Behind the lifting eye of an underwater crawler, the tether's inner lead dives into the tail. A bracket there has to guide the lead and carry a sacrificial anode. Datum: centre line, deck, and the tail block's upright front face.

- Block: part of the hull, of anodised cast aluminium, 78 mm wide, 17 mm high above the deck.
- Two M4 threads in its front face, 29 mm either side, 9 mm up.
- Lead: 6.2 mm, in a rubber grommet for a 10 mm hole in 6 mm plate, 9 mm to the left and 9 mm up.
- Anode: 20 mm button, M5 stud 5.5 mm long, 14 mm to the right and 10.5 mm up.
- A cover plate on the block's top, 3 mm thick, begins 12.5 mm behind the front face.
- Another fitting takes the tether's pull; expect handling knocks only.
- 150 a year, in salt water.

Grommet and anode settle the plate: both want 6 mm of metal, one for its length and the other for its thread. The plate lies against the block's front face on two M4 screws, and its lower edge is held 0.5 mm off the deck so that it seats on one face only.

6061 milled from solid suits 150 a year, because the piece is more than a plate. Above a sill 20 mm over the deck, two ears rise to 39 mm and reach back over the block, with 3 mm of air beneath. They end 0.5 mm short of the cover, which can therefore be lifted without removing the bracket.

The ears are pocketed from the front to 4 mm walls. Each has two 6 mm holes, one facing aft and one sideways.

The part is anodised, with the anode's thread masked so that the zinc touches bare metal. That alone would protect only the bracket, because the film on bracket and block cuts the zinc off from the hull. The two M4 screws must carry the current: a 7 mm circle round each of their holes is masked on the plate's front, where the heads cover it, and the block's two threads are kept bare. After assembly a meter must show less than 1 ohm between the zinc and bare metal of the hull.

The model, in OpenSCAD:

```openscad
// Tail bracket. Lies with its front face on z = 0 and the deck at y = 0.

$fn = 96;
eps = 0.01;

DECK_Z = 206;
TAIL_Y = 268;
TAIL_HALF = 39;
BRACKET_T = 6;
BRACKET_L = 18;
BRACKET_SILL_Z = 226;
EAR_Z = 245;
EAR_IN_X = 21;
EAR_OUT_X = 35;
EAR_T = 4;
EAR_HOLE_Y = 269;
EAR_HOLE_Z = 238;
EAR_HOLE_D = 6;
EAR_EYE_X = 26;
BRACKET_SCREWS = pairs([[29, 215]]);
TETHER_HOLE = [9, 215];
TETHER_HOLE_D = 10;
ANODE_AT = [-14, 216.5];
ANODE_D = 5;
CLEAR_M4 = 4.5;

sill = BRACKET_SILL_Z - DECK_Z;
ear = EAR_HOLE_Z - DECK_Z;

// Each point and its twin on the other side of x = 0.
function pairs(points) = [for (p = points, way = [1, -1]) [way * p[0], p[1]]];

// The arc of radius r that rounds the corner p between its neighbours a and b.
function corner_arc(a, p, b, r) =
    let (
        u = (a - p) / norm(a - p),
        v = (b - p) / norm(b - p),
        half = acos(u * v) / 2,
        centre = p + (u + v) / norm(u + v) * r / sin(half),
        from = p + u * r / tan(half) - centre,
        to = p + v * r / tan(half) - centre,
        start = atan2(from[1], from[0]),
        sweep = atan2(from[0] * to[1] - from[1] * to[0], from * to),
        n = ceil($fn * abs(sweep) / 360)
    )
    [for (i = [0:n]) centre + r * [cos(start + sweep * i / n), sin(start + sweep * i / n)]];

// A polygon through corners [x, y, radius]; radius 0 leaves the corner sharp.
module rounded_polygon(corners) {
    n = len(corners);
    xy = [for (c = corners) [c[0], c[1]]];
    polygon([
        for (i = [0:n - 1])
            each corners[i][2] > 0
                ? corner_arc(xy[(i + n - 1) % n], xy[i], xy[(i + 1) % n], corners[i][2])
                : [xy[i]]
    ]);
}

module rounded_rect(w, h, r) {
    offset(r) square([w - 2 * r, h - 2 * r], center = true);
}

// Plain holes into the front face.
module drilled(points, d, depth) {
    for (p = points)
        translate([p[0], p[1], -depth - eps])
            cylinder(d = d, h = depth + 2 * eps);
}

module bracket_outline() {
    corners = [
        [TAIL_HALF, DECK_Z + 0.5, 0],
        [TAIL_HALF, BRACKET_SILL_Z - 8, 5.5],
        [EAR_OUT_X, BRACKET_SILL_Z - 2, 5.5],
        [EAR_OUT_X, EAR_Z, 2],
        [EAR_IN_X, EAR_Z, 2],
        [EAR_IN_X, BRACKET_SILL_Z, 5.5]
    ];
    n = len(corners);
    translate([0, -DECK_Z])
        rounded_polygon(concat(
            corners,
            [for (i = [n - 1:-1:0]) [-corners[i][0], corners[i][1], corners[i][2]]]
        ));
}

module ear_hollow() {
    high = EAR_Z - BRACKET_SILL_Z + 4;
    translate([0, sill + EAR_T + high / 2])
        rounded_rect(2 * (EAR_OUT_X - EAR_T), high, 3.5);
}

difference() {
    translate([0, 0, -BRACKET_L])
        linear_extrude(BRACKET_L) bracket_outline();

    // Behind the plate, only the ears remain.
    translate([-1.5 * TAIL_HALF, -sill, -BRACKET_T - BRACKET_L])
        cube([3 * TAIL_HALF, 2 * sill, BRACKET_L]);
    translate([-EAR_IN_X, sill - eps, -BRACKET_T - BRACKET_L])
        cube([2 * EAR_IN_X, sill + eps, BRACKET_L]);

    translate([0, 0, EAR_T - BRACKET_L])
        linear_extrude(BRACKET_L - EAR_T + eps) ear_hollow();

    drilled([for (p = BRACKET_SCREWS) p - [0, DECK_Z]], CLEAR_M4, BRACKET_T);
    drilled([TETHER_HOLE - [0, DECK_Z]], TETHER_HOLE_D, BRACKET_T);
    drilled([ANODE_AT - [0, DECK_Z]], ANODE_D, BRACKET_T);
    drilled(pairs([[EAR_EYE_X, ear]]), EAR_HOLE_D, BRACKET_L);

    // Across both ears.
    translate([0, ear, TAIL_Y - BRACKET_T - EAR_HOLE_Y])
        rotate([90, 0, 90])
            cylinder(d = EAR_HOLE_D, h = 2 * EAR_OUT_X + 2 * eps, center = true);
}
```
